Job: the upper nose cover of a crop-spraying drone. It carries the front radar and two cameras, and closes the gap between nose and tank. One per machine, 30,000 a year.

Datum: machine centre, nose toward -y, z from the ground.
- Below: the front frame, level at z = 549, and the nose housing, whose roof falls from 549 at the nose to 547 at its rear, y = -326. The housing is 318 mm wide at the nose, where it ends at y = -445, and 314 mm at its rear; its top edges are rounded to 11 mm. The cables pass through a 30 mm hole in its roof at (0, -385), shut from below by slit foam. The frame has M4 threads at x = ±118, y = -272 and -308.
- Behind: the tank's front wall at y = -237, 256 mm wide. Its shoulders overhang both sides from about z = 598; the cover should run back under them to about y = -170. The tank rests on load cells, so the cover may not touch it.
- Radar: 112 mm base, 0.65 kg, seated at (0, -380, 597), three M4 threads on a 38 mm radius at 90, 210 and 330 degrees, cable in the middle.
- Cameras: 14 mm barrels facing forward at (±66, -438, 573).

Sun, spray and hosing. Allow for 3 g on the radar. It must come off for service.

ASA stands the sun, and one injection moulding can form roof, radar seat and camera housings together. The shell is 2.5 mm thick and open below. Its rim is flat and widens toward the frame, while the housing narrows and has round edges, so a slot opens along each side of the housing, about 8 mm wide at the rear. Hosing drives water in there. Most of it runs off the housing's roof ahead of the frame, but some can stand in the cable hole and seep through the slit foam to the electronics. So once the cables are in, the slits must be sealed from inside the nose with a bead of neutral-cure silicone, and sealed again whenever the cover has been off.

The roof falls 4.5 degrees toward the nose, so water runs off forward. The rear edge stays about 6 mm ahead of the tank, and two wings run back beside its waist, under the shoulders. If they kept the roof's slope, their rear inner corners would stand only 0.6 mm below the shoulders, less than a blow-moulded tank varies, and a touch would falsify its weighing. So from y = -221 back their tops are level at z = 594, which leaves almost 4 mm; water there runs off over their edges.

The radar stands on a round plinth 116 mm across at the top, 2 mm wider than the base all round. Its load is only 0.65 x 9.81 x 3 = 19 N, but the screws need a firm seat, so the roof thickens to 4 mm round each. A 24 mm hole passes the cable.

Each camera looks out of its own raised brow, through a 14.2 mm hole, with its cable inside the shell.

Four wells lead down through the roof to the frame. The M4 heads bear on 2.5 mm floors directly on the frame, so tightening them doesn't bend the shell, and a straight key reaches them from above.

CAD program (build123d, mm):

```python
"""Nose hood."""

import math
from build123d import *

BAY = (-246, 302)
NOSE_WALL = 2.5
RADAR_AT = (0, -380, 597)
RADAR_D = 112
EYE_AT = (66, -438, 573)
SUB, KEEP, PRIVATE = Mode.SUBTRACT, Mode.INTERSECT, Mode.PRIVATE
Y = Vector(0, 1, 0)
Z = Vector(0, 0, 1)
BOTH = (1, -1)


def level(z):
    """Sketch plane (x, y); depths run up."""
    return Plane.XY.offset(z)


def across(x):
    """Sketch plane (y, z); depths run to +x."""
    return Plane.YZ.offset(x)


def facing(y):
    """Sketch plane (x, z); depths run to -y."""
    return Plane.XZ.offset(-y)


def polar(r, angle):
    return r * math.cos(math.radians(angle)), r * math.sin(math.radians(angle))


def slope(angle):
    return math.tan(math.radians(angle))


def outline(points, r=0):
    """A polygon with round corners; a third number on a point is that corner's own radius."""
    if sum(a[0] * b[1] - b[0] * a[1] for a, b in zip(points, [*points[1:], points[0]])) < 0:
        points = points[::-1]
    with BuildSketch() as sketch:
        Polygon(*[p[:2] for p in points], align=None)
        for p in points:
            if radius := p[2] if len(p) > 2 else r:
                fillet(sketch.vertices().sort_by_distance((*p[:2], 0))[0], radius)
    return sketch.sketch


def mirrored(half):
    """A whole outline from its +x half."""
    return [*half, *[(-p[0], *p[1:]) for p in half[::-1]]]


def rect(x0, x1, y0, y1, r=0):
    return outline([(x0, y0), (x1, y0), (x1, y1), (x0, y1)], r)


def feature(solid, mode):
    if mode != PRIVATE:
        add(solid, mode=mode)
    return solid


def pad(sketch, depth, draft=0, on=Plane.XY, mode=Mode.ADD, both=False):
    """An extrusion that narrows by its draft away from the sketch plane."""
    face = sketch.face()
    solid = Solid.extrude_taper(face, Z * abs(depth), draft) if draft else Solid.extrude(face, Z * abs(depth))
    if both:
        solid = solid.fuse(solid.mirror(Plane.XY))
    elif depth < 0:
        solid = solid.mirror(Plane.XY)
    return feature(on * solid, mode)


def turned(profile, on=Plane.XY, mode=Mode.ADD):
    """A revolve of (radius, height) points about the plane's z."""
    return feature(on * Solid.revolve((Plane.XZ * outline(profile)).face(), 360, Axis.Z), mode)


def peg(at, way, d, depth, draft=0, mode=Mode.ADD):
    """A round boss, or the pin of a cored hole, that narrows by its draft along way."""
    plane = Plane(Vector(at), z_dir=way)
    return feature(Solid.make_cone(d / 2, d / 2 - depth * slope(draft), depth, plane) if draft else Solid.make_cylinder(d / 2, depth, plane), mode)


def skin(sections, mode=Mode.ADD):
    """A ruled loft through placed sketches."""
    return feature(Solid.make_loft([s.face().outer_wire() for s in sections], ruled=True), mode)


def creases(body, hollow=False):
    """The edges at which two faces meet at an angle; hollow: only the inside corners."""
    normals = {}
    for face in body.faces():
        for edge in face.edges():
            normals.setdefault(edge, []).append(face.normal_at(edge @ 0.5))
    return [edge for edge, pair in normals.items() if pair[0].get_angle(pair[-1]) > 10 and (not hollow or body.is_inside(edge @ 0.5 + (pair[0] - pair[-1]) * 0.1))]


def spot(place, *point):
    """A point of a placed piece, in the frame that it is placed in."""
    return (place * Pos(*point)).position


HOOD_SCREWS = [(s * 118, y) for s in BOTH for y in (-272, -308)]
EYES = [Pos(s * EYE_AT[0], *EYE_AT[1:]) * Rot(90, 0, 0) for s in BOTH]
RADAR_SCREWS, RADAR_SEAT = [polar(38, a) for a in (90, 210, 330)], 4
LENS_D = 14
HOOD_ROWS = [(549, 0, [(143, -243), (145, -168), (198, -168), (210, -246), (168, -328), (160, -445)]),
             (566, 2, [(144, -244), (146, -169), (194, -169), (203, -246), (163, -326), (154, -443)]),
             (592, 4.5, [(146, -246), (148, -176), (174, -176), (178, -252), (134, -322), (116, -412)])]
WING_TOP = 594  # almost 4 mm under the tank's shoulders


def hood_body(inset, mode=Mode.ADD):
    sections = []
    for k, (z, lean, half) in enumerate(HOOD_ROWS):
        plan = outline(mirrored(half), 9).face()
        plan = Face(plan.outer_wire().offset_2d(-inset)) if inset else plan
        sections.append(Pos(0, BAY[0], z - inset * (0.1, 0.5, 1)[k]) * Rot(lean, 0, 0) * Pos(0, -BAY[0], 0) * plan)
    r, top = RADAR_D / 2 + 2 - inset, RADAR_AT[2] - inset
    plinth = turned([(0, 553), (r + 4, 553), (r, top, 3 - inset), (0, top)], Pos(0, RADAR_AT[1], 0) * Rot(0, 0, 90), PRIVATE)
    x, y, z = EYE_AT
    with BuildPart() as brow:
        pad(outline(mirrored([(15 - inset, 552), (13 - inset, z + 13 - inset, 12 - inset)])), -60, on=facing(y + inset))
        pad(rect(-20, 20, y - 5, y + 52 - inset), 40, 3, level(551), KEEP)
        if inset:
            fillet([e for e in creases(brow.part) if e.center().Z > 553], inset / 2)
    with BuildPart() as shell:
        skin(sections)
        if inset:
            fillet(shell.faces().sort_by_distance((0, -300, 600))[0].edges(), inset / 2)
            foot, lip, crest = [tuple(plan.edges().sort_by(Axis.Y)[0].center())[1:] for plan in sections]
            pad(outline([foot, (*lip, 2 * inset), crest, (foot[0], crest[1])]), 144, on=across(0), mode=SUB, both=True)
    return feature(shell.part.fuse(plinth, *[Pos(s * x, 0, 0) * brow.part for s in BOTH]), mode)


def eye_holes(mode):
    return [peg(spot(at, 0, 0, -NOSE_WALL - 0.3), -Y, LENS_D + 0.2, 4, mode=mode) for at in EYES]


def wing_tops(inset, mode):
    """The room over the two wings, which ends their slope before it nears the tank."""
    return pad(rect(-220, 220, -235, -160), 10, on=level(WING_TOP - inset), mode=mode)


low = HOOD_ROWS[0][0]
with BuildPart() as hood:
    hood_body(0)
    fillet(creases(hood.part, hollow=True), NOSE_WALL / 2)
    with BuildPart(mode=SUB) as room:
        hood_body(NOSE_WALL)
        for x, y in HOOD_SCREWS:
            peg((x, y, low), Z, 13, 50, -1, SUB)
        fillet([room.edges().filter_by(GeomType.ELLIPSE).sort_by_distance((x, y, HOOD_ROWS[-1][0] - NOSE_WALL))[0] for x, y in HOOD_SCREWS], NOSE_WALL / 2)
        wing_tops(NOSE_WALL, SUB)
    wing_tops(0, SUB)
    for x, y in HOOD_SCREWS:
        peg((x, y, low + NOSE_WALL), Z, 9, 50, -1, SUB)
        peg((x, y, low), Z, 4.5, NOSE_WALL, mode=SUB)
    for x, y in RADAR_SCREWS:
        peg(Vector(RADAR_AT) + (x, y, -NOSE_WALL), -Z, 32, RADAR_SEAT - NOSE_WALL, 45)
    for x, y, d in [(0, 0, 24), *[(x, y, 4.5) for x, y in RADAR_SCREWS]]:
        peg(Vector(RADAR_AT) + (x, y, 0), -Z, d, RADAR_SEAT, mode=SUB)
    eye_holes(SUB)

result = hood.part
```
